This closes the greased gear pocket at the front of a robot's wrist, and carries the seal round the rotating gripper. Quantity: 40 a year.

The housing's front face is 117 × 72 mm with 8 mm corners. Looking along the roll axis, it reaches 81 mm to one side, 36 to the other, and 36 up and down. M4 threads lie at 74 and 29 mm to those sides, each 29 mm up and down. A 55 mm collar turns on the axis at 8 rpm, and a 55 × 63 × 5 lip seal runs on it. The gripper's flange turns only 6 mm in front of the housing's face, and nothing may touch it. Rain, grit and knocks are normal.

There are only 6 mm between the housing and the turning flange, and the seal needs 5 of them. So the cover is a 5 mm plate of 6061, which leaves 1 mm free. Nothing may stand proud, hence four countersunk M4 screws.

The outline is cut by laser to match the housing's face, 117 × 72 mm with 8 mm corners, so no ledge catches dirt. A laser edge is too rough for a seal, so the 63 mm seat is bored, with a lead-in on the front for pressing.

The bore leaves 4.5 mm of plate at its narrowest, above, below and at the near side. That is enough, because the cover carries only the seal. The screws sit in the corners, where the countersinks stay about 5 mm from the bore. Black anodising protects it outdoors. There is no gasket, and the housing's rim round the pocket narrows to 2 mm, so the plate is bedded in sealant to keep rain out and grease in.

CAD program (build123d, mm):

```python
"""Roll cover."""

from build123d import *

CLEAR = {3: 3.4, 4: 4.5, 5: 5.5, 6: 6.6, 8: 9, 10: 11}  # ISO 273
SUNK_HEAD = 2.24  # ISO 10642: head over thread
EDGE = 0.5
HAND_Y = (-81, 36)
HAND_Z = 36
HAND_R = 8
HAND_SCREWS = [(y, z) for y in (-74, 29) for z in (-29, 29)]
HAND_COVER_T = 5
ROLL_SEAL = (55, 63, 5)
WAYS = {"+X": (1, 0, 0), "-X": (-1, 0, 0), "+Y": (0, 1, 0), "-Y": (0, -1, 0), "+Z": (0, 0, 1), "-Z": (0, 0, -1)}
DOWN = (Align.CENTER, Align.CENTER, Align.MAX)


def spot(way, level, at=(0, 0)):
    """A place on the face that looks along way, at that level; at holds the other two coordinates in x, y, z order."""
    origin = list(at)
    origin.insert("XYZ".index(way[1]), level)
    return Location(Plane(tuple(origin), x_dir=(0, 1, 0) if way[1] == "X" else (1, 0, 0), z_dir=WAYS[way]))


def spots(way, level, points):
    return [spot(way, level, p) for p in points]


def outline(corners):
    """A face through corners (x, y) or (x, y, radius)."""
    if sum(a[0] * b[1] - a[1] * b[0] for a, b in zip(corners, [*corners[1:], corners[0]])) < 0:
        corners = corners[::-1]
    with BuildSketch() as sketch:
        Polygon(*[c[:2] for c in corners], align=None)
        for x, y, r in (c for c in corners if len(c) == 3):
            fillet(sketch.vertices().sort_by_distance((x, y, 0))[0], r)
    return sketch.sketch


def window(x0, x1, y0, y1, r):
    return outline([(x0, y0, r), (x1, y0, r), (x1, y1, r), (x0, y1, r)])


def drill(places, d, depth):
    with Locations(*places):
        Cylinder(d / 2, depth, align=DOWN, mode=Mode.SUBTRACT)


def seat_bore(places, d, depth):
    """Seats with a lead-in."""
    drill(places, d, depth)
    with Locations(*places):
        Cone(d / 2 - EDGE, d / 2 + EDGE, 2 * EDGE, align=DOWN, mode=Mode.SUBTRACT)


def countersink(places, m, depth):
    drill(places, CLEAR[m], depth)
    with Locations(*places):
        Cone(m / 2, SUNK_HEAD * m / 2, (SUNK_HEAD - 1) * m / 2, align=DOWN, mode=Mode.SUBTRACT)


with BuildPart() as cover:
    extrude(Plane.YZ * window(*HAND_Y, -HAND_Z, HAND_Z, HAND_R), -HAND_COVER_T)
    seat_bore([spot("-X", -HAND_COVER_T)], ROLL_SEAL[1], HAND_COVER_T)
    countersink(spots("-X", -HAND_COVER_T, HAND_SCREWS), 4, HAND_COVER_T)

result = cover.part
```
